- Cools five power parts on a circuit board: 39 W in all.
- Datum: mounting face, its card-side end, and the board's surface. x runs along the air, z up from the board.
- M3 screws come through the parts at x 8, 26, 44 and 62, z 21.5, and at x 88, z 17.5. They reach 4.5 past the face, the last one 4.9.
- Two M3 screws come up through the board at x 28 and 93, 7 behind the face, and reach 4.4 above it.
- Live solder pads lie along the front of the face; keep metal off the board within 2 behind it.
- Room: 112 along x, 15 behind the face, 29.9 above the board. Insulating film takes 0.4 of the depth and 0.4 of the height. Two rubber bumpers, 10 across, stick to the top of the sink at x 7 and 56.5, 7 behind the face, and take another 1.5 of the height.
- Forced air along x, at up to 55 °C. The sink may reach 110 °C.
- 100,000 a year.

The air runs along x, so a constant section with fins in that direction suits, and extrusion makes it cheaply. The alloy is 6063-T6, sawn to 106 mm.

A 4 mm web carries the parts and gives the M3 threads 4 mm of depth. Seven fins behind it are 10 mm long and 1 mm thick, with 3 mm gaps. They offer 7 × 2 × 10 × 106 ≈ 14,800 mm². To stay 55 K above the air they must shed 39 / (0.0148 × 55) ≈ 48 W/m²K, if the air stays at 55 °C. It does not: the six gaps pass 6 × 3 × 10 = 180 mm², and even at 10 m/s, or 1.8 l/s, 39 W warm that air by about 20 K. The mean difference is then 45 K and the need 39 / (0.0148 × 45) ≈ 59 W/m²K. Slower air needs more, and below about 4 m/s the gaps cannot carry off 39 W at all. Both air speed and sink temperature have to be tested in the duct.

At 4 mm fin pitch, both screw heights fall exactly in a gap, so drill and screw tips meet no fin. The section is 28 mm high, which leaves 1.9 mm for the bumpers and the film above it. It stands on a foot 7.5 mm wide that begins 2.5 mm behind the face; elsewhere the metal is 3 mm above the board, clear of the pads. The foot takes the two board screws.

CAD program (CadQuery, mm):

```python
"""Heat sink."""

import cadquery as cq

CHOKE_X = 135.5
TOP = 28
SINK_X, SINK_Y, SINK_L, SINK_WEB, SINK_W, FIN_T, FIN_PITCH, PAD_T = 79, 38, 106, 4, 14, 1, 4, 0.5
SINK_R = 0.4
SINK_FOOT = (2.5, 10)
SINK_SCREWS = [(107, 45), (172, 45)]
TO247_HOLE = 21.5
BRIDGE_HOLE = 17.5
CARD_X = 117
CARD_Y = 4.8
SEMI_Y = SINK_Y - PAD_T - 2.4
PARTS = {  # kind and place on the main board
    "T1": ("transformer", 61.75, 46.3), "T2": ("standby", 59, 10), "L1": ("filter", 184, 21), "L2": ("filter", 153.5, 19.5),
    "L3": ("boost", CHOKE_X, 62), "L4": ("resonant", 108.5, 61.8), "C1": ("bulk", 116, 17.7), "D1": ("bridge", 167, SEMI_Y),
    "Q1": ("to247", 141, SEMI_Y), "D2": ("to247", 123, SEMI_Y), "Q2": ("to247", 105, SEMI_Y), "Q3": ("to247", 87, SEMI_Y),
    "J4": ("header", CARD_X, CARD_Y + 2),
}
SINK_HOLES = [(PARTS[r][1] - SINK_X, BRIDGE_HOLE if r == "D1" else TO247_HOLE) for r in ("D1", "Q1", "D2", "Q2", "Q3")]


def sink_section():
    """Corners of the heat sink's profile: a web and seven fins on a narrow foot, which keeps clear of the mains pads."""
    low = FIN_PITCH - FIN_T
    corners = [(0, low), (-SINK_FOOT[0], low), (-SINK_FOOT[0], 0), (-SINK_FOOT[1], 0), (-SINK_FOOT[1], low), (-SINK_W, low), (-SINK_W, FIN_PITCH)]
    for top in range(2 * FIN_PITCH, TOP + 1, FIN_PITCH):
        corners += [(-SINK_WEB, top - FIN_PITCH), (-SINK_WEB, top - FIN_T), (-SINK_W, top - FIN_T), (-SINK_W, top)]
    return (corners + [(0, TOP)])[::-1]


sink = cq.Workplane("YZ").polyline(sink_section()).close().extrude(SINK_L).edges("|X").fillet(SINK_R)

web_holes = cq.Workplane("XZ").pushPoints(SINK_HOLES).circle(1.5).extrude(SINK_WEB)
foot_holes = (
    cq.Workplane("XY")
    .pushPoints([(x - SINK_X, SINK_Y - y) for x, y in SINK_SCREWS])
    .circle(1.5)
    .extrude(FIN_PITCH)
)

result = sink.cut(web_holes).cut(foot_holes)
```
